This piston pumps oil at up to 343 bar in an axial piston pump with 18 of them, so 27,000 are needed a year. It slides in a bronze bore of 27 mm, 79 mm deep; measured from the bore's floor, the centre of its joint with a bronze shoe, which has a 21 mm ball socket, travels from 84.5 to 115.5 mm once a turn at 1,800 rpm. The shoe slides on a plate tilted by up to 16.6 degrees, so the joint carries 19.6 kN along the bore and 5.8 kN across it, and the shoe must receive pressure oil, mineral and at -20 to 95 °C, through the piston.

The piston has to seal by fit alone and carry a side force at its outer end. The barrel is 26.96 mm in the 27 mm bore and reaches 83.5 mm back from the ball's centre. At the inner end of the stroke that leaves 1 mm to the bore's floor; at the outer end 47 mm is still guided.

The ball's neck is 14.5 mm, with R2 at the barrel. There 19.6 kN on 158 mm² presses with 124 MPa, and 5.8 kN at 10.5 mm from the ball's centre adds about 205 MPa of bending. Turned 16MnCr5 keeps a tough core for this, and its hardened skin, ground on barrel and ball, resists wear.

A 14 mm bore from the back takes out about 72 g of reciprocating mass. It stops 24 mm short of the ball's centre, and a 3 mm hole carries oil on through neck and ball to the shoe.

CAD program (build123d, mm):

```python
"""Piston."""

from collections import namedtuple
from math import radians, sqrt, tan
from build123d import *

BARREL_D = 204
NECK_R = 2
LEAD_IN = 1.2
LEAD_ANGLE = 30
POINT, GUN_POINT = 0.5 / tan(radians(70)), 0.3  # length of a 140 degree drill's point and of a gun drill's, in diameters
PISTON_D = 27
PISTON_PLAY = 0.04
PITCH_R = 52
BALL_D = 21
SQUEEZED, GROOVE_WIDTH = 0.78, 1.35
OUT = (1, 0, 0)
STANDING = (Align.CENTER, Align.CENTER, Align.MIN)
SIDES = {"X": Plane.YZ, "Y": Plane.ZX, "Z": Plane.XY}
Turned = namedtuple("Turned", "outside inside grooves", defaults=((), ()))
Gland = namedtuple("Gland", "places way ring")  # an O-ring's groove in a face
Pocket = namedtuple("Pocket", "side floor corners tool island floor_r", defaults=(0, 0))
Facing = namedtuple("Facing", "side floor")
Spigot = namedtuple("Spigot", "side floor d")  # a face round a spigot on the shaft's axis
Kidneys = namedtuple("Kidneys", "side floor arcs width tool floor_r", defaults=(0,))  # slots along the pistons' circle


def mouth_d(d):
    return d + 2 * LEAD_IN * tan(radians(LEAD_ANGLE))


def gland_sizes(ring):
    """Inner and outer diameter and depth of a groove in a face."""
    return ring[0], ring[0] + 2 * GROOVE_WIDTH * ring[1], SQUEEZED * ring[1]


def on_ball(r, z):
    """A point of a turned outline, on a ball about the origin."""
    return 2 * sqrt(r * r - z * z), z


def ball_end(r, neck, shoulder, top):
    """From a shoulder through a neck onto a ball about the origin."""
    z = -sqrt((r + NECK_R) ** 2 - (neck / 2 + NECK_R) ** 2)
    return [(neck + 2 * NECK_R, shoulder), (neck, shoulder + NECK_R, -NECK_R), (neck, z),
            (*on_ball(r, z * r / (r + NECK_R)), -NECK_R), (*on_ball(r, top), r)]


def land(d, start, end, edge=0.5):
    """A diameter with a chamfer at each end."""
    return [(d - 2 * edge, start), (d, start + edge), (d, end - edge), (d - 2 * edge, end)]


def plain(d, start, end):
    return [(d, start), (d, end)]


def facing(at, way):
    """A place with its z along way."""
    return Plane(origin=at, z_dir=way, x_dir=(-way[1] / way[0], 1, 0) if way[0] else OUT).location


def outline(corners):
    """Sketches a polygon with rounded corners."""
    with BuildSketch() as sketch:
        with BuildLine():
            Polyline([c[:2] for c in corners], close=True)
        make_face()
        for u, v, *radius in corners:
            if any(radius):
                fillet(sketch.vertices().sort_by_distance((u, v, 0))[0], radius[0])
    add(sketch.sketch)


def turn(shape):
    """Revolves a turned outline about z, less its grooves."""
    ends = [(0, shape.outside[0][1]), (0, shape.outside[-1][1])]
    runs = [[(d / 2, *rest) for d, *rest in run] for run in (shape.outside, shape.inside or ends)]
    with BuildSketch(Plane.XZ) as section:
        with BuildLine():
            for run in runs:
                for a, b in zip(run, run[1:]):
                    if len(b) == 3:
                        RadiusArc(a[:2], b[:2], -b[2])
                    else:
                        Line(a[:2], b)
            for end in (0, -1):
                Line(runs[0][end][:2], runs[1][end][:2])
        make_face()
        for d, start, end in shape.grooves:
            with Locations((d / 2, start)):
                Rectangle(d, end - start, align=Align.MIN, mode=Mode.SUBTRACT)
    revolve(section.sketch, Axis.Z)


def sketch_floor(cut):
    if isinstance(cut, Kidneys):
        for first, last in cut.arcs:
            with BuildLine(mode=Mode.PRIVATE) as path:
                CenterArc((0, 0), PITCH_R, first, last - first)
            SlotArc(path.wire(), cut.width)
    elif isinstance(cut, Spigot):
        Circle(BARREL_D)
        Circle(cut.d / 2, mode=Mode.SUBTRACT)
    else:
        outline(cut.corners)
        if cut.island:
            Circle(cut.island / 2, mode=Mode.SUBTRACT)


def recess(cut):
    """What is cut away above a floor."""
    plane = SIDES[cut.side[1]].offset(cut.floor)
    with BuildPart() as room:
        with BuildSketch(plane) as floor:
            sketch_floor(cut)
        extrude(floor.sketch, 200 if "+" in cut.side else -200)
        if getattr(cut, "floor_r", 0):
            fillet(room.faces().filter_by(plane).sort_by_distance(plane.origin)[0].edges(), cut.floor_r)
    return room.part


def machine(features):
    """Cuts a table of faces, pockets, glands and holes."""
    for cut in features.values():
        if isinstance(cut, Facing):
            split(bisect_by=SIDES[cut.side[1]].offset(cut.floor), keep=Keep.BOTTOM if "+" in cut.side else Keep.TOP)
        elif isinstance(cut, (Pocket, Spigot, Kidneys)):
            add(recess(cut), mode=Mode.SUBTRACT)
        elif isinstance(cut, Gland):
            inner, outer, depth = gland_sizes(cut.ring)
            with BuildSketch(*[facing(at, cut.way) for at in cut.places]) as mouth:
                Circle(outer / 2)
                Circle(inner / 2, mode=Mode.SUBTRACT)
            extrude(mouth.sketch, depth, mode=Mode.SUBTRACT)
        else:
            with Locations(*[facing(at, cut.way) for at in cut.places]):
                Cylinder(cut.d / 2, cut.depth, align=STANDING, mode=Mode.SUBTRACT)
                if cut.kind in ("drill", "gun", "tap"):
                    add(drill_shape(core_d(cut), core_depth(cut), GUN_POINT if cut.kind == "gun" else POINT), mode=Mode.SUBTRACT)
                elif cut.kind == "lead":
                    Cone(mouth_d(cut.d) / 2, cut.d / 2, cut.depth, align=STANDING, mode=Mode.SUBTRACT)


def drill_shape(d, depth, point):
    return Solid.make_cylinder(d / 2, depth) + Solid.make_cone(d / 2, 0, point * d, Plane.XY.offset(depth))


def core_d(hole):
    return round(hole.d - hole.pitch, 1)


def core_depth(hole):
    return hole.depth + 2 * hole.pitch


PISTON_END, PISTON_SHOULDER, PISTON_NECK_D, BALL_R = -83.5, -12.5, 14.5, BALL_D / 2 - 0.02
PISTON = Turned(land(PISTON_D - PISTON_PLAY, PISTON_END, PISTON_SHOULDER) + ball_end(BALL_R, PISTON_NECK_D, PISTON_SHOULDER, 10),
                plain(14, PISTON_END, -24) + plain(3, -22, 10))
shape = PISTON
features = {}

with BuildPart() as piece:
    turn(shape)
    machine(features)

result = piece.part
```
